Rear half of a reception robot's skirt, a cover that comes off for service.

- Datum: the floor, and the robot's upright axis.
- It meets the front half on an upright plane 12 mm ahead of the axis, from 208 to 816 mm high. The shared outline is 448 mm wide at the hem, 174 at 570 mm and 246 at the top.
- Its back lies 193, 54 and 68 mm behind the axis at those heights.
- Frame plates inside, at 208, 466 and 782 mm, stay at least 4 mm within the outline.
- A hatch of 139 × 121 mm, centred 311 mm high, lies flush in it.
- Two 2.9 mm screws, 16 mm either side of the middle and 224 mm high, hold the hem.
- A block bonded inside holds the top: two more such screws, 40 mm either side of the middle, enter it from above through the plate at 782 mm. A frame bonded inside, round the opening, carries the hatch.
- Knocks from trolleys, wiping with disinfectant.
- 120 a year, with little money for tools.

At 120 a year, a mould for a cover 600 mm tall can't pay. Vacuum forming needs only a simple one-sided tool, so this is ABS sheet, 3 mm thick as formed, then trimmed and painted.

The skirt is narrow at the knee and wider above and below. As one closed piece it would lock on its tool. This half ends at the widest line, and its sides lean in by 2° from there, so it draws straight off to the back. Its edge stops 0.25 mm short of the parting plane, as half of a 0.5 mm joint.

The hatch opening is routed at 140 × 122 mm with 10 mm corners, which leaves 0.5 mm round the hatch. The two hem holes are drilled 3.4 mm, clear of the 2.9 mm screws. The wall itself has no ribs or bosses, which forming couldn't give.

The part in CadQuery (millimetres):

```python
"""Skirt back."""

import math
import cadquery as cq


def pair(x, *rest):
    return [(-x, *rest), (x, *rest)]


def polar(radius, degrees):
    return radius * math.cos(math.radians(degrees)), radius * math.sin(math.radians(degrees))


FORMED_WALL = 3
DRAFT = 2
SEAM = 0.5
CLEAR = {2.2: 2.5, 2.5: 2.9, 2.9: 3.4, 3: 3.4, 4: 4.5, 5: 5.5, 6: 6.6}  # ISO 273, medium, for metric threads; 2.2 and 2.9 are tapping screws, with like play
HEM_Z = 208
SKIRT_MID, SKIRT_TOP = -12, 816
SKIRT = [(z, 0, half, front, back, SKIRT_MID, 2.05, full) for z, half, front, back, full in [
    (185, 236, -158, 209, 1.7), (HEM_Z, 224, -152, 193, 1.7), (248, 204, -141, 165, 1.7), (278, 189, -132, 146, 1.7), (337, 160, -114, 112, 1.8), (397, 131, -96, 83, 1.9),
    (456, 105, -82, 65, 2), (492, 94, -75, 58, 2), (530, 88, -71, 55, 2.05), (570, 87, -70, 54, 2.05), (605, 92, -71, 56, 2.05), (665, 106, -73, 61, 2.05), (724, 118, -76, 66, 2.05),
    (775, 123, -77, 68, 2.05), (840, 123, -76, 68, 2.05)]]
HATCH_W = 140
HATCH_H = 122
HATCH_Z = 311
HATCH_R = 10
SKIRT_SCREWS = pair(16, 224)
UP = (0, 0, 1)


def running(steps):
    """The running total of the steps, from 0."""
    marks = [0]
    for step in steps:
        marks.append(marks[-1] + step)
    return marks


def eased(rows, count=240):
    """Many rows at even steps, on curves that pass through the given ones and never overshoot them."""
    steps = [math.hypot(b[0] - a[0], max(abs(v - u) for u, v in zip(a[1:5], b[1:5]))) for a, b in zip(rows, rows[1:])]
    rates = [[(v - u) / h for u, v in zip(a, b)] for a, b, h in zip(rows, rows[1:], steps)]
    slopes = [rates[0], *([2 * p * q / (p + q) if p * q > 0 else 0 for p, q in zip(a, b)] for a, b in zip(rates, rates[1:])), rates[-1]]
    marks, out = running(steps), []
    for i in range(count + 1):
        s = marks[-1] * i / count
        k = min(sum(m <= s for m in marks), len(steps)) - 1
        t, h = (s - marks[k]) / steps[k], steps[k]
        out.append([(1 + 2 * t) * (1 - t) ** 2 * a + t * (1 - t) ** 2 * h * p + t * t * (3 - 2 * t) * b + t * t * (t - 1) * h * q
                    for a, b, p, q in zip(rows[k], rows[k + 1], slopes[k], slopes[k + 1])])
    return out


def between(fine, z):
    """The row at height z; past the ends the last slope runs on."""
    k = min(max(sum(row[0] < z for row in fine), 1), len(fine) - 1)
    a, b = fine[k - 1], fine[k]
    return [u + (v - u) * (z - a[0]) / (b[0] - a[0]) for u, v in zip(a, b)]


def inset(fine, z, wall):
    """The row at height z of the surface that lies wall inside the skin."""
    near = [(between(fine, z + up), across) for across, up in (polar(wall, a) for a in range(-88, 89, 4))]
    left, right = -min(r[2] - r[1] - d for r, d in near), min(r[1] + r[2] - d for r, d in near)
    return [z, (left + right) / 2, (right - left) / 2, -min(-r[3] - d for r, d in near), min(r[4] - d for r, d in near), *between(fine, z)[5:]]


def half_section(row, side):
    """Thirteen points at even steps round the front (side -1) or back of a row, and the curve through them. It leans in from the widest line by the draft."""
    z, x, half, front, back, mid, *full = row
    deep, n, slope = (back if side > 0 else front) - mid, full[side > 0], math.tan(math.radians(DRAFT))
    turns = [(math.copysign(abs(c) ** (2 / n), c), round(s, 9) ** (2 / n)) for c, s in (polar(1, 0.9 * k) for k in range(201))]
    fine = [cq.Vector(x + (half - slope * abs(deep) * s) * c, mid + deep * s, z) for c, s in turns]
    run = running([(b - a).Length for a, b in zip(fine, fine[1:])])
    points = [fine[0]]
    for k in range(1, 12):
        s = run[-1] * k / 12
        i = sum(r <= s for r in run) - 1
        points.append(fine[i] + (fine[i + 1] - fine[i]) * ((s - run[i]) / (run[i + 1] - run[i])))
    points.append(fine[-1])
    ways = [cq.Vector(-slope, way * side, 0).normalized() * (run[-1] / 12) for way in (1, -1)]
    return cq.Edge.makeSpline(points, tangents=ways, parameters=list(range(13)), scale=False)


SKIRT_SECTIONS = 24


def skirt(wall=0):
    """The smooth solid through the rows. With wall: the room inside it, which runs out of both ends."""
    fine = eased(SKIRT)
    if wall:
        low, high = SKIRT[0][0] - 1, SKIRT[-1][0] + 1
        fine = eased([inset(fine, z, wall) for z in (low, *(r[0] for r in fine[2:-2:4] if r[0] < high - 0.3), high)])
    rows = fine[::len(fine) // SKIRT_SECTIONS]
    return cq.Solid.makeLoft([cq.Wire.assembleEdges([half_section(row, side) for side in (-1, 1)]) for row in rows])


skin = skirt()
back_face = cq.Workplane(obj=skin).faces(">Y").val()

half = (
    cq.Workplane("XY", origin=(0, SKIRT_MID + SEAM / 2, HEM_Z))
    .box(1000, 500, SKIRT_TOP - HEM_Z, centered=(True, False, False))
    .intersect(cq.Workplane(obj=skin))
    .cut(cq.Workplane(obj=skirt(FORMED_WALL)))
)

# screw holes, square to the skin
for x, z in SKIRT_SCREWS:
    ray = cq.Edge.makeLine(cq.Vector(x, 0, z), cq.Vector(x, 500, z))
    point = max((v.Center() for v in ray.intersect(skin).Vertices()), key=lambda p: p.y)
    normal = back_face.normalAt(point)
    frame = cq.Plane(origin=point, xDir=cq.Vector(UP).cross(normal), normal=normal)
    half = half.cut(cq.Workplane(frame).workplane(offset=6).circle(CLEAR[2.9] / 2).extrude(-12))

# all that lies behind the hatch's outline
hatch_window = (
    cq.Workplane("XZ", origin=(0, 0, HATCH_Z))
    .rect(HATCH_W, HATCH_H)
    .extrude(-250)
    .edges("|Y")
    .fillet(HATCH_R)
)

result = half.cut(hatch_window)
```
